Design the handle of a 400 V breaker. It sits on a steel lever that swings 15° each way, and it comes out through a slot in the cover. Distances are from the lever's pivot.

The lever's head is a flat bridge, 16 mm long in the direction of swing, 19.2 mm wide and 1.5 mm thick, with its top at 33.5 mm. Its two sides are bent down, and stay 16 mm long for the first 4 mm. In a 2.2 mm wide slot across it lies a 3 x 8 mm cross pin, its axis at 34.5 mm. A spring hook of 1.6 mm wire, 8.6 mm across, loops over the pin and rises to 37.6 mm.

The cover's underside is at 37.8 mm and its outside at 40 mm. The slot is 11 mm wide and 32.6 mm long. No finger may get in through it at any position.

A 2 mm thick slider pushes the handle, with its middle at 42.6 mm in one breaker and 45.6 mm in the other. It normally pushes with 30 N, but with 840 N if forced against a welded contact. Arcs burn nearby. Quantity: 40,000 a year.

Knob, finger guard and grip on the lever come from one moulding. Glass-filled, flame-retardant nylon insulates the operator from the steel lever and is stiff enough for the knob.

Four prongs straddle the bridge, 15.9 mm apart for a push fit on its 16 mm. The cover then keeps the handle on, because the curved shield runs only 0.3 mm beneath it. The shield is 15 mm wide, 2 mm more than the slot on each side, and spans 39° each way. At full swing its trailing end is 1 mm short of the slot's end and 3.5 mm beneath the cover, far too little for a finger.

The knob is 10 x 7 mm and reaches 50 mm, past both sliders. It is cored 6 x 3 mm, which leaves even 2 mm walls. Pockets below clear the hook and keep the cross pin in place. A thicker foot covers the hook; just above it, the forced load gives 840 N x 6.9 mm / 78 mm³ = 75 MPa, to be tested.

The gate is on top of the knob, so that no flow fronts meet in it.

The part in FreeCAD (millimetres):

```python
"""Breaker handle."""

import math

import FreeCAD as App
import Part
from FreeCAD import Vector

DRAFT = 0.6
LINK_T = 1.5
PIN_D = 3
LOWER_X = 4.8
YOKE_TOP = 33.5
YOKE_BRIDGE = 16
HOOK_SLOT, HOOK_PIN_L, PRONG_T, PRONG_L, PRONG_SPAN, PRONG_GAP = (2.2, 9.8), 8, (3, 1.8), 4, 18, 10.5  # a prong's thickness at root and tip
HOOK_AT = (0, YOKE_TOP + math.sqrt(PIN_D**2 - HOOK_SLOT[0]**2) / 2)  # the cross pin's axis, as the pin lies in the bridge's slot
SHIELD_R, SHIELD_T, SHIELD_W, SHIELD_ANGLE, KNOB_R, KNOB_T, KNOB_W = 37.5, 1.8, 15, 39, 50, 7, 10
MAIN_WIRE = 1.6
MAIN_SPRING = dict(outer=2 * LOWER_X - 1)
HOOK_R = (MAIN_SPRING["outer"] - MAIN_WIRE) / 2


def oblong(w, h, z, r=0):
    """The outline of a rectangle about the Z axis, at height z, with corners of radius r."""
    x, y = w / 2, h / 2
    if not r:
        return Part.makePolygon([Vector(-x, -y, z), Vector(x, -y, z), Vector(x, y, z), Vector(-x, y, z), Vector(-x, -y, z)])
    up = Vector(0, 0, 1)
    return Part.Wire([
        Part.makeLine(Vector(r - x, -y, z), Vector(x - r, -y, z)),
        Part.makeCircle(r, Vector(x - r, r - y, z), up, 270, 360),
        Part.makeLine(Vector(x, r - y, z), Vector(x, y - r, z)),
        Part.makeCircle(r, Vector(x - r, y - r, z), up, 0, 90),
        Part.makeLine(Vector(x - r, y, z), Vector(r - x, y, z)),
        Part.makeCircle(r, Vector(r - x, y - r, z), up, 90, 180),
        Part.makeLine(Vector(-x, y - r, z), Vector(-x, r - y, z)),
        Part.makeCircle(r, Vector(r - x, r - y, z), up, 180, 270),
    ])


def pad(w, h, start, end, draft, r=0):
    """An oblong block from one height to another; with draft it narrows on the way."""
    inset = (end - start) * math.tan(math.radians(draft))
    top = oblong(w - 2 * inset, h - 2 * inset, end, r - inset if r else 0)
    return Part.makeLoft([oblong(w, h, start, r), top], True, True)


def across(wire, width):
    """Extrudes a side view, drawn in the YZ plane, over a width about the middle."""
    return Part.Face(wire).translated(Vector(-width / 2, 0, 0)).extrude(Vector(width, 0, 0))


def fan(r, width):
    """A sector of a disc about the X axis, as wide in angle as the shield."""
    y, z = r * math.sin(math.radians(SHIELD_ANGLE)), r * math.cos(math.radians(SHIELD_ANGLE))
    left, right = Vector(0, -y, z), Vector(0, y, z)
    arc = Part.Arc(left, Vector(0, 0, r), right).toShape()
    return across(Part.Wire([arc, Part.makeLine(right, Vector()), Part.makeLine(Vector(), left)]), width)


def mirrored(edge):
    """The whole of an outline that is given on the right of its middle line."""
    points = [Vector(0, y, z) for y, z in edge + [(-y, z) for y, z in edge[::-1]]]
    return Part.makePolygon(points + points[:1])


half, tip = (YOKE_BRIDGE / 2 + t for t in PRONG_T)
shield = fan(SHIELD_R, SHIELD_W).cut(fan(SHIELD_R - SHIELD_T, SHIELD_W))
hub = across(mirrored([(tip, YOKE_TOP - PRONG_L), (half - 0.1, YOKE_TOP), (half, SHIELD_R), (half, SHIELD_R + 1)]), PRONG_SPAN)
hub = hub.common(fan(SHIELD_R, PRONG_SPAN))
handle = shield.fuse(hub).removeSplitter()

bridge = YOKE_BRIDGE - 0.08
handle = handle.cut(Part.makeBox(PRONG_SPAN, bridge, PRONG_L, Vector(-PRONG_SPAN / 2, -bridge / 2, YOKE_TOP - PRONG_L)))  # four prongs straddle the yoke; the cover keeps them on
handle = handle.cut(pad(PRONG_GAP, 2 * half, YOKE_TOP - PRONG_L, YOKE_TOP - LINK_T, DRAFT))

knob = pad(KNOB_W, KNOB_T, SHIELD_R - 1, KNOB_R, DRAFT, r=1)
knob = knob.makeFillet(0.8, [e for e in knob.Edges if e.CenterOfMass.z > KNOB_R - 0.01])
handle = handle.fuse(knob).removeSplitter()

hook_z = HOOK_AT[1] + (PIN_D + MAIN_WIRE) / 2 - HOOK_R
hook_w = MAIN_WIRE + 0.9
wall = pad(KNOB_W - 2, KNOB_T + 3.4, SHIELD_R - 1, SHIELD_R + 1.2, 15, r=2)  # a wall over the spring's hook
handle = handle.fuse(wall).removeSplitter()
handle = handle.cut(pad(KNOB_W - 4, KNOB_T - 4, YOKE_TOP, KNOB_R - 2.2, DRAFT, r=0.8))
handle = handle.cut(Part.makeCylinder((MAIN_SPRING["outer"] + 1.2) / 2, hook_w, Vector(-hook_w / 2, 0, hook_z), Vector(1, 0, 0)))
handle = handle.cut(pad(HOOK_PIN_L + 0.5, PIN_D + 0.4, YOKE_TOP, HOOK_AT[1] + PIN_D / 2 + 0.3, DRAFT))  # keeps the hook pin in its slot

result = handle.removeSplitter()
Part.show(result)
```
